A toothed-belt pulley on the end of a robot's wrist shaft has a flange on its inner side only, and one piece must both keep the belt from running off the open side and clamp the pulley to the shaft, at up to 5,000 rpm. Take the floor of the recess in the pulley's end as zero: the recess is 21 mm across and 5.2 mm deep, the shaft ends 0.3 mm below its floor with an M5 thread, the pulley's bore is 14 mm, and a fixed cover lies 8.5 mm above. The belt is 9 mm wide on a 10 mm face, and its back runs at 26.6 mm radius; the series is 500 a year.

Clamping and guiding happen at the same place, so a washer with a brim does both. A 20 mm boss goes into the pulley's recess and presses on its floor. The shaft ends 0.3 mm lower, so the M5 screw really clamps the pulley and not the shaft's end.

The boss is 5.3 mm high, 0.1 mm more than the recess, which keeps the brim off the pulley's rim. The brim is 55.8 mm across and stands 1.3 mm above the belt's back. It is 1.7 mm thick, so the whole part is 7 mm high and stays 1.5 mm below the cover.

An 11 mm counterbore sinks the screw's button head completely and leaves a 2.5 mm floor with a 5.5 mm hole.

The floor takes the screw's force and the thin brim rubs on the belt's edge, so I choose C45 steel. Everything is round about one axis; it is turned and then blackened.

CAD program (CadQuery, mm):

```python
"""Belt guide."""

import math
import cadquery as cq

CLEAR = {3: 3.4, 4: 4.5, 5: 5.5, 6: 6.6, 8: 9, 10: 11, 12: 13.5, 16: 18}

SMALL_REACH = 30
BELT_PITCH = 5
PULLEY_TEETH = 32
BELT_LAND = 0.57
PULLEY_R = PULLEY_TEETH * BELT_PITCH / (2 * math.pi)
SMALL_WASHER = (5.3, 20, 2.5)
LEDGE_Y = 67
BELT_Y = 97.5
PULLEY_FACE = 10
PULLEY_TIP = PULLEY_R - BELT_LAND
PULLEY_TOP = BELT_Y + PULLEY_FACE / 2 - LEDGE_Y  # the pulley's rim above LEDGE_Y; the shaft ends SMALL_REACH above it
GUIDE_Z = PULLEY_TOP - SMALL_REACH - 0.2
BELT_GUIDE = [
    (CLEAR[5] / 2, 0),
    (SMALL_WASHER[1] / 2, 0),
    (SMALL_WASHER[1] / 2, GUIDE_Z),
    (PULLEY_TIP + 3, GUIDE_Z),
    (PULLEY_TIP + 3, GUIDE_Z + 1.7),
    (5.5, GUIDE_Z + 1.7),
    (5.5, SMALL_WASHER[2]),
    (CLEAR[5] / 2, SMALL_WASHER[2]),
]

result = cq.Workplane("XZ").polyline(BELT_GUIDE).close().revolve(360, (0, 0, 0), (0, 1, 0))
```
